At the rear left corner of a laser engraver's frame, this part holds two beams together and stands them on the table. Both beams are 20 mm square with their tops 80 mm up; the side beam runs through to the corner, where its outer edge has a 1.5 mm chamfer, and the rear beam butts against it. Measured from the frame's outer corner, M5 screws enter at 10 and 40 mm along the side and at 10 and 40 mm along the rear, all 70 mm above the table. The end of a drive belt, 6 mm wide and 1.35 mm thick, must come out through the rear, 10 mm from the corner and 76 mm up. In the worst case all of a 490 N load rests on this corner. Yearly need: 20,000.

Two faces at right angles and a quantity of 20,000 suit one bent stamping. I use 2 mm 5052-H32, which bends to a 2 mm inside radius. The bend runs the full 80 mm height and makes a stiff angle of two thin legs.

Each leg is 46 mm wide at the beam, enough to take its second screw 6 mm from the edge. Below the beam it sweeps in to about 32 mm. Beside the 4 mm hole near the table, 28 mm of each leg remains, so the direct stress is 490 / (2 × 28 × 2) = 4.4 MPa.

The four screw holes are 5.5 mm. Only the rear leg has the belt's slot, 7 × 2 mm, which lets the tail through so that it can be pulled tight from outside. All corners at the free edges are rounded.

CAD program (build123d, mm):

```python
"""Rear left foot. The origin is the frame's outer corner, at the table.

The side leg runs along +x and the rear leg along +y, so FRONT and RIGHT here point to the machine's rear and left.
"""

from build123d import *

FRONT = (-1, 0, 0)
RIGHT = (0, -1, 0)
CUT = Mode.SUBTRACT
CLEAR = {2: 2.4, 2.5: 2.9, 3: 3.4, 4: 4.5, 5: 5.5}  # ISO 273 medium
FRAME_H = 80
BEAM = 20
BEAM_Z = FRAME_H - BEAM / 2
FOOT_T, FOOT_BEND_R = 2, 2
FOOT_LEG = 46
FOOT_WAIST = 14
FOOT_SCREW_IN = 6
FOOT_HOLE_D, FOOT_HOLE = 4, (25, 16)
BELT_SLOT, BELT_SLOT_Z = (7, 2), 76


def outline(corners):
    """A sketch from corners (x, y) and rounded corners (x, y, radius)."""
    with BuildSketch() as sketch:
        with BuildLine():
            Polyline(*[c[:2] for c in corners], close=True)
        make_face()
        for x, y, r in (c for c in corners if len(c) > 2 and c[2]):
            fillet(sketch.vertices().sort_by_distance((x, y, 0))[0], r)
    return sketch.sketch


def blank(corners, holes=(), slots=()):
    """An outline less round holes (x, y, d) and slots (x, y, length, width, angle)."""
    with BuildSketch() as sketch:
        add(outline(corners))
        for x, y, d in holes:
            with Locations((x, y)):
                Circle(d / 2, mode=CUT)
        for x, y, length, width, angle in slots:
            with Locations((x, y)):
                SlotOverall(length, width, rotation=angle, mode=CUT)
    return sketch.sketch


def angle(first, second, t, r):
    """Sheet bent once about z. Its legs run along +x and +y from the inside corner; each is (corners, holes, slots) in (reach, z)."""
    low, high = first[0][0][1], first[0][-1][1]
    with BuildPart() as part:
        extrude(Plane.XZ * blank(*first), t, dir=RIGHT)
        extrude(Plane.YZ * blank(*second), t, dir=FRONT)
        with BuildSketch(Plane.XY.offset(low)):
            with Locations((r, r)):
                Circle(r + t)
                Circle(r, mode=CUT)
                Rectangle(r + t, r + t, align=Align.MAX, mode=Mode.INTERSECT)
        extrude(amount=high - low)
    return part.part


def foot_leg(length, belt, holes=((*FOOT_HOLE, FOOT_HOLE_D),), waist=FOOT_WAIST):
    """A leg of a foot: wide at the beam, swept in below it."""
    edge = [(length - waist + 1, 0, 2), (length - waist - 1.5, 36, 70), (length, 65, 6), (length, FRAME_H, 3)]
    screws = [(reach, BEAM_Z, CLEAR[5]) for reach in (BEAM / 2, length - FOOT_SCREW_IN)]
    slots = [(BEAM / 2, BELT_SLOT_Z, *BELT_SLOT, 0)] if belt else []
    return [(FOOT_BEND_R, 0), *edge, (FOOT_BEND_R, FRAME_H)], [*screws, *holes], slots


FOOT = foot_leg(FOOT_LEG, True), foot_leg(FOOT_LEG, False)
OTHER_FOOT = FOOT[::-1]

result = angle(*OTHER_FOOT, FOOT_T, FOOT_BEND_R)
```
